- Holds a spindle's two rear bearings, 25 x 42 x 9 mm each, side by side, and lets them follow the shaft as it warms and grows about 0.07 mm rearward.
- Datum: the end wall of a 50 mm steel bore, 28 mm deep, in which the sleeve slides.
- The first bearing's front face lies at 9 mm.
- Eight coil springs, 5 mm outside, stand on the wall at 20 mm radius, every 45 degrees. At 7.5 mm length each gives 50 N, which preloads the bearings.
- A 3 mm pin at the same radius, midway between two springs, reaches 6 mm from the wall to stop rotation.
- The shaft inside is 27.8 mm in diameter and turns at 25,000 rpm.
- The sleeve may run 17 K warmer than its bore and must still slide.
- Quantity: 300 a year.

Free sliding and exact centring pull against each other, so the fit decides this part. It is ground to 49.98 mm, 0.02 mm under its bore. At 17 K warmer it grows 0.01 mm and still has half its play. Hardened 100Cr6 resists wear at the sliding surface and expands like the bearing rings.

The sleeve starts 1 mm from the wall and is 26 mm long. A 42 mm seat, 18 mm deep, takes both bearings, with a relief at its root so that the ring seats squarely. The 32 mm front bore clears the shaft.

Eight pockets, 5.5 mm wide and 6.5 mm deep, hold the springs. With the 1 mm gap they give the 7.5 mm length, so 400 N in all. A ninth pocket of 3.8 mm takes the pin loosely, so the pin stops rotation but never guides.

It is turned with the seat cut in one chucking, hardened, then ground.

The part in OpenSCAD (millimetres):

```openscad
// Sliding sleeve. z runs rearward from its front face, which lies 1 mm from the bore's end wall.
// SLIDER_Z and REAR_BEARING_Z are places along the spindle, counted from its nose.

$fn = 192;

EDGE = 0.4;  // chamfer on turned edges
eps = 0.01;

SLIDER_Z = 230;
REAR_BEARING_Z = 238;
REAR_BEARING_OD = 42;
REAR_BEARING_WIDTH = 9;
WHEEL_Z = REAR_BEARING_Z + 2 * REAR_BEARING_WIDTH;
SLIDER_D = 50;
CLEAR_D = 30;
SLIDER_PLAY = 0.02;  // ground to suit its bore, so that it still floats when the bearings have warmed it
POCKET_R = 20;
POCKET_D = 5.5;
POCKET_DEPTH = 6.5;
POCKET_COUNT = 8;
PIN_ANGLE = 22.5;
PIN_POCKET_D = 3.8;

RECESS_D = REAR_BEARING_OD + 0.4;
RECESS_WIDTH = 1.5;

// Half section of the sleeve, with its proud corners chamfered.
module section() {
    outside = (SLIDER_D - SLIDER_PLAY) / 2;
    clear = (CLEAR_D + 2) / 2;
    seat = REAR_BEARING_OD / 2;
    recess = RECESS_D / 2;
    shoulder = REAR_BEARING_Z - SLIDER_Z;
    length = WHEEL_Z - SLIDER_Z;

    polygon([
        // outside
        [outside - EDGE, 0],
        [outside, EDGE],
        [outside, length - EDGE],
        [outside - EDGE, length],
        // bearing seat, with a recess at its shoulder
        [seat + EDGE, length],
        [seat, length - EDGE],
        [seat, shoulder + RECESS_WIDTH],
        [recess, shoulder + RECESS_WIDTH],
        [recess, shoulder],
        // clearance bore
        [clear + EDGE, shoulder],
        [clear, shoulder - EDGE],
        [clear, EDGE],
        [clear + EDGE, 0]
    ]);
}

// Blind hole going up from the front face.
module pocket(d, angle) {
    rotate([0, 0, angle])
        translate([POCKET_R, 0, -eps])
            cylinder(d = d, h = POCKET_DEPTH + eps, $fn = 96);
}

difference() {
    rotate_extrude() section();
    for (k = [0 : POCKET_COUNT - 1])
        pocket(POCKET_D, k * 360 / POCKET_COUNT);
    pocket(PIN_POCKET_D, PIN_ANGLE);
}
```
